Two friction hinges carry the lid of a cleaning robot and are screwed to the outside of a 3 mm plastic wall. Something behind the wall must take their screws and spread the load. The M4 screws lie in one level row, 35 and 65 mm to each side of the middle. The wall has two further 4.5 mm holes in the same row, 12 mm to each side, because the part must stay in place while the hinges are off. Each hinge twists the wall with 1 N m, which can pull 50 N on a screw. Above the row there are 18 mm of free wall. The place is damp; 2,000 a year.

One plate for both hinges spreads their twist over more wall than separate nuts would, and is easier to fit. I laser cut it from 5 mm mild steel, tap it and plate it with zinc against the damp.

Five millimetres give an M4 screw more than its own diameter of thread, plenty for 50 N, so no nuts are needed. The plate is 146 mm long, which leaves 8 mm beyond the outer screws. It is 30 mm high with the holes on its middle line, so it reaches 15 mm above the row and fits the free wall.

All six holes are tapped M4. The inner two take short screws that hold the plate to the wall while the hinges are off. The corners are rounded by 4 mm.

CAD program (build123d, mm):

```python
"""Hinge plate."""

from build123d import *

HINGE_X = 50
HINGE_PITCH = 30
HINGE_PLATE_T = 5
HINGE_PLATE_XS = (12, -12)


def both(*points):
    """Each point and its mirror image about x = 0."""
    return [(side * x, *rest) for x, *rest in points for side in (1, -1)]


HINGE_SCREWS = both((HINGE_X - HINGE_PITCH / 2, 157), (HINGE_X + HINGE_PITCH / 2, 157))
HINGE_PLATE_HOLES = [*HINGE_PLATE_XS, *[x for x, _ in HINGE_SCREWS]]  # the first two hold the plate while the lid is off
LOW = (Align.CENTER, Align.CENTER, Align.MIN)


def rounded(size, at=(0, 0), inset=0):
    with BuildSketch(mode=Mode.PRIVATE) as shape:
        with Locations(at):
            RectangleRounded(size[0] - 2 * inset, size[1] - 2 * inset, size[2] - inset)
    return shape.sketch


def pull(sketch, plane, start, end, mode=Mode.ADD):
    """Extrudes a sketch on a plane between two heights over it."""
    return extrude(plane.offset(start) * sketch, amount=end - start, dir=plane.z_dir, mode=mode)


def rounds(plane, points, d, start, end, mode=Mode.ADD):
    with Locations(*[plane.location * Pos(x, y, start) for x, y in points]):
        Cylinder(d / 2, end - start, align=LOW, mode=mode)


def holes(plane, points, d, start, end):
    rounds(plane, points, d, start, end, Mode.SUBTRACT)


TOP = Plane.XY

with BuildPart() as plate:
    pull(rounded((2 * HINGE_X + HINGE_PITCH + 16, 30, 4)), TOP, 0, HINGE_PLATE_T)
    holes(TOP, [(x, 0) for x in HINGE_PLATE_HOLES], 4, 0, HINGE_PLATE_T)

result = plate.part
```
